- This nozzle ends the liquid path of a motor-driven burette. Titrant falls from it in drops into a 30 mm flask neck.
- It hangs in a vertical M7 × 0.75 socket, 5.5 mm deep. The datum is the socket's flat floor, which has a 3.3 mm hole; depths run downward.
- A tube, 3 mm outside and 2 mm inside, comes through the hole and ends at 4.5 mm.
- A PTFE ferrule surrounds the tube: 4.8 mm across down to 1 mm, then tapering to 4.1 mm at 2 mm. It arrives 0.4 mm longer and must be pressed onto the tube as the joint is tightened.
- Flow is up to 0.66 mL/s. Hanging drops should stay near 0.05 mL or less.
- A blocked outlet may raise the pressure to an estimated 4.2 bar.
- Flask rims reach up to 56 mm below the datum; keep 20 mm free above them.
- Acids and alkalis to 1 mol/L, ethanol, 10 to 30 °C.
- 2,000 a year.

Tightening the tip has to squeeze the ferrule, so its end face must be able to reach the socket's floor. The shoulder therefore sits at 5.7 mm, 0.2 mm clear of the socket's mouth.

The tip is tightened with a spanner, on two flats 5.5 mm apart, from 6.5 to 10.5 mm below the datum. Squeezing the ferrule's 11 mm² ring at about 15 MPa takes 165 N, or some 0.2 N·m at a thread friction of 0.3, while two fingers pressing with 40 N each on a smooth cone give only 2 × 0.3 × 40 N × 3.75 mm = 0.09 N·m. The flats leave 1.8 mm of wall beside the bore. They face the mould's two halves, which part along the axis to free the thread too.

The tip is injection-moulded in medical PP, which bears dilute acids, alkalis and ethanol. A seat in its upper end matches the ferrule. Below it, a 3.1 mm socket stops the tube at 4.5 mm on a step, where the bore continues at the tube's own 2 mm.

From there the bore narrows steadily to 1 mm at the outlet, so the core pin draws out upward. At full flow the liquid leaves at 660 / 0.785 = 840 mm/s.

The outside tapers from 7.5 mm to a 2.2 mm end. A water drop can hang from that rim with at most π × 2.2 mm × 0.072 N/m = 0.5 mN, or about 0.05 mL.

At 4.2 bar the ferrule's 18 mm² pushes on the thread with only 7.6 N.

CAD program (OpenSCAD, mm):

```openscad
// Tip.

$fn = 96;

PASSAGE = 2;
NOSE = 22;
TUBE_D = 3;
TIP_L = 28.5;
TIP_D = 7.5;
TIP_THREAD = 7;
TIP_SEAT = 16.5;
TIP_SOCKET = 4.5;
TIP_SHOULDER = TIP_SEAT - NOSE - 0.2;
SLIP_D = TUBE_D + 0.1;
FERRULE = [[2.4, 0], [2.4, -1], [2.05, -2]];  // r, z from its back, and of its seats
FLATS = 5.5;  // across the flats, for a spanner
FLATS_Z = [-10.5, -6.5];  // their lower and upper ends

eps = 0.01;

// The solid that a contour of [r, z], closed along the axis, sweeps about z.
module turned(contour) {
    rotate_extrude()
        polygon(concat(
            [[0, contour[0][1]]],
            contour,
            [[0, contour[len(contour) - 1][1]]]
        ));
}

r = TIP_THREAD / 2;

difference() {  // z from the end face that meets the socket's floor; depths are negative
    turned([
        [r - 0.45, 0],
        [r, -0.45],
        [r, TIP_SHOULDER],
        [TIP_D / 2, TIP_SHOULDER],
        [1.1, -TIP_L]
    ]);
    turned(concat([[FERRULE[0][0], eps]], FERRULE));
    turned([
        [SLIP_D / 2 + 0.1, eps],
        [SLIP_D / 2 + 0.1, 0],
        [SLIP_D / 2, -TIP_SOCKET],
        [PASSAGE / 2, -TIP_SOCKET],
        [0.5, -TIP_L],
        [0.5, -TIP_L - eps]
    ]);
    for (turn = [0, 180])  // the flats
        rotate([0, 0, turn])
            translate([FLATS / 2, -TIP_D / 2, FLATS_Z[0]])
                cube([TIP_D, TIP_D, FLATS_Z[1] - FLATS_Z[0]]);
}
```
